- Houses a robot lamp's power board, USB adapter and switch, behind its drum.
- Datum: the lamp's vertical axis, z = 0 on the base plate; the box lies toward −x.
- Base plate: ends at x = −144, 112 mm wide; M3 screws from below at x = −132.5 and −74, y = ±41.5.
- Drum: reaches x = −50.8; its cable opening is 40 mm wide, z = 9 to 27.
- Board: 72 × 51 × 1.6 mm, M2.5 holes on 64 × 43 mm, supply socket (XT30, 5.2 mm high) on its rear edge, 9.5 mm off the middle toward the adapter.
- Adapter: 48 × 18 × 14.6 mm, USB port in its rear end, 6.5 mm up.
- Rocker switch: cut-out 19.2 × 13 mm, panel 0.8 to 2.5 mm.
- Flat lid: hand-opened, M3 screws above the base screws. The parked arm presses on it near x = −72 with up to 90 N.
- 20 a year.

Posts, hooks and windows at both ends would need a costly mould; printed in nylon powder they come with the shell. It measures 85 × 92 × 30 mm with 2.5 mm walls and stops 1.2 mm short of the drum.

Four 8 mm square posts run the full height, with an M3 insert at each end: base screws below, lid screws above. The front pair stands at x = −74, level with the place where the arm presses, and takes much of that load from the lid.

The board sits on four 7 mm posts. Two sprung hooks hold the adapter, and a rib at its front end takes the push of the USB plug. In the rear wall are openings for supply, switch and USB. The wall is thinned to 2 mm round the switch, within its clip range. A 40 × 18 mm front window matches the drum's.

CAD program (CadQuery, mm):

```python
"""Electronics box. Here z = 0 is the table under the base plate's pads, 7 mm below the brief's datum on top of the plate."""

import math

import cadquery as cq

INSERT_L = {2: 3, 2.5: 4, 3: 5}  # heat-set inserts; their holes are d + 1 wide and 1 to 2 deeper
SLIP = 0.2  # added to the length of the switch's cut-out
PLAY = 0.3  # of a printed socket
LEAD_IN = 0.5
PAD_T = 1
PLATE_T = 6
PLATE_TOP = PAD_T + PLATE_T
BOSS_D = 9
CABLE_WINDOW_W, CABLE_WINDOW_Z = 40, (16, 34)
BOX_REAR, BOX_FRONT, BOX_W, BOX_TOP = -137, -52, 92, 37
BOX_WALL, BOX_CORNER, BOX_SEAM_X = 2.5, 2, -69
BOX_POSTS = [(x, y) for x in (-132.5, -74) for y in (-41.5, 41.5)]
BOX_FLOOR = PLATE_TOP + BOX_WALL
BOARD_T = 1.6
BOARD_AT = (-98, -9.5, 14)
BOARD_HOLES = [(x, y) for x in (-32, 32) for y in (-21.5, 21.5)]
INLET_Y, INLET_H, INLET_WINDOW = 0, 5.2, (13, 9)  # XT30 socket
SWITCH_AT, SWITCH_PANEL = (-24.5, 26), 2
ADAPTER_L, ADAPTER_W, ADAPTER_H = 48, 18, 14.6
ADAPTER_AT = (-110, 27.5)
HOOK_L, HOOK_T, HOOK_BARB, HOOK_HEAD = 10, 1.5, 0.8, 2.5
USB_WINDOW, USB_Z = (13, 9), 16
SIDES = (-1, 1)

BOARD_POSTS = [(BOARD_AT[0] + x, BOARD_AT[1] + y) for x, y in BOARD_HOLES]
ROCKER_SWITCH_L = 21  # rim length, in front of the panel
ROCKER_SWITCH_W = 15  # rim width
ROCKER_SWITCH_CUT_L = 19.2  # cut-out length
ROCKER_SWITCH_CUT_W = 13  # cut-out width


def window(x, y, z, size, corner):
    """A cutter with rounded corners, one wall deep, from x towards the front."""
    return cq.Workplane("YZ", origin=(x, y, z)).rect(*size).extrude(BOX_WALL).edges("|X").fillet(corner)


length, middle = BOX_FRONT - BOX_REAR, (BOX_FRONT + BOX_REAR) / 2
box = (
    cq.Workplane("XY", origin=(middle, 0, PLATE_TOP))
    .rect(length, BOX_W)
    .extrude(BOX_TOP - PLATE_TOP)
    .edges("|Z")
    .fillet(BOX_CORNER)
)
seams = (
    cq.Workplane("XY", origin=(0, 0, PLATE_TOP))
    .pushPoints([(BOX_SEAM_X, side * BOX_W / 2) for side in SIDES])
    .polygon(4, math.sqrt(2))
    .extrude(BOX_TOP - PLATE_TOP)
)
posts = (
    cq.Workplane("XY", origin=(0, 0, BOX_FLOOR))
    .pushPoints(BOX_POSTS)
    .rect(BOSS_D - 1, BOSS_D - 1)
    .extrude(BOX_TOP - BOX_FLOOR)
)
cavity = (
    cq.Workplane("XY", origin=(middle, 0, BOX_FLOOR))
    .rect(length - 2 * BOX_WALL, BOX_W - 2 * BOX_WALL)
    .extrude(BOX_TOP - BOX_FLOOR)
    .edges("|Z")
    .fillet(1)
    .cut(posts)
)
box = box.cut(seams).cut(cavity)

for z, depth in ((BOX_TOP, -INSERT_L[3] - 1.5), (PLATE_TOP, INSERT_L[3] + 1.5)):
    box = box.cut(cq.Workplane("XY", origin=(0, 0, z)).pushPoints(BOX_POSTS).circle(2).extrude(depth))

board_posts = cq.Workplane("XY", origin=(0, 0, BOARD_AT[2])).pushPoints(BOARD_POSTS)
box = box.union(board_posts.circle(3.5).extrude(BOX_FLOOR - BOARD_AT[2], combine=False))
box = box.cut(
    cq.Workplane("XY", origin=(0, 0, BOARD_AT[2]))
    .pushPoints(BOARD_POSTS)
    .circle(1.75)
    .extrude(-INSERT_L[2.5] - 1.5)
)

# two hooks hold the serial adapter down
face, tip, catch = (ADAPTER_W + PLAY) / 2, ADAPTER_W / 2 - HOOK_BARB, ADAPTER_H + PLAY
hook = (
    cq.Workplane("YZ", origin=(*ADAPTER_AT, BOX_FLOOR))
    .polyline([
        (face, 0),
        (face + HOOK_T, 0),
        (face + HOOK_T, catch + HOOK_HEAD),
        (face + PLAY, catch + HOOK_HEAD),
        (tip, catch + LEAD_IN),
        (tip, catch),
        (face, catch),
    ])
    .close()
    .extrude(HOOK_L / 2, both=True)
)
box = box.union(hook).union(hook.mirror("XZ", (0, ADAPTER_AT[1], 0)))

# and a rib takes the push of the USB plug
rib = cq.Workplane("XY", origin=(ADAPTER_AT[0] + ADAPTER_L / 2 + PLAY, ADAPTER_AT[1], BOX_FLOOR)).box(
    BOX_WALL, HOOK_L, 4, centered=(False, True, False)
)
box = box.union(rib)

# supply socket, switch and USB port
switch = (
    cq.Workplane("YZ", origin=(BOX_REAR, *SWITCH_AT))
    .rect(ROCKER_SWITCH_CUT_L + SLIP, ROCKER_SWITCH_CUT_W)
    .extrude(BOX_WALL)
)
box = (
    box.cut(window(BOX_REAR, INLET_Y, BOARD_AT[2] + BOARD_T + INLET_H / 2, INLET_WINDOW, 2))
    .cut(switch)
    .cut(window(BOX_REAR, ADAPTER_AT[1], USB_Z, USB_WINDOW, 2))
)

# the wall is thinner where the switch's wedges catch
box = box.cut(
    cq.Workplane("YZ", origin=(BOX_REAR + SWITCH_PANEL, *SWITCH_AT))
    .rect(ROCKER_SWITCH_L + 2, ROCKER_SWITCH_W)
    .extrude(BOX_WALL - SWITCH_PANEL)
)

cable_window = (CABLE_WINDOW_W, CABLE_WINDOW_Z[1] - CABLE_WINDOW_Z[0])
box = box.cut(window(BOX_FRONT - BOX_WALL, 0, sum(CABLE_WINDOW_Z) / 2, cable_window, 5))

result = box
```
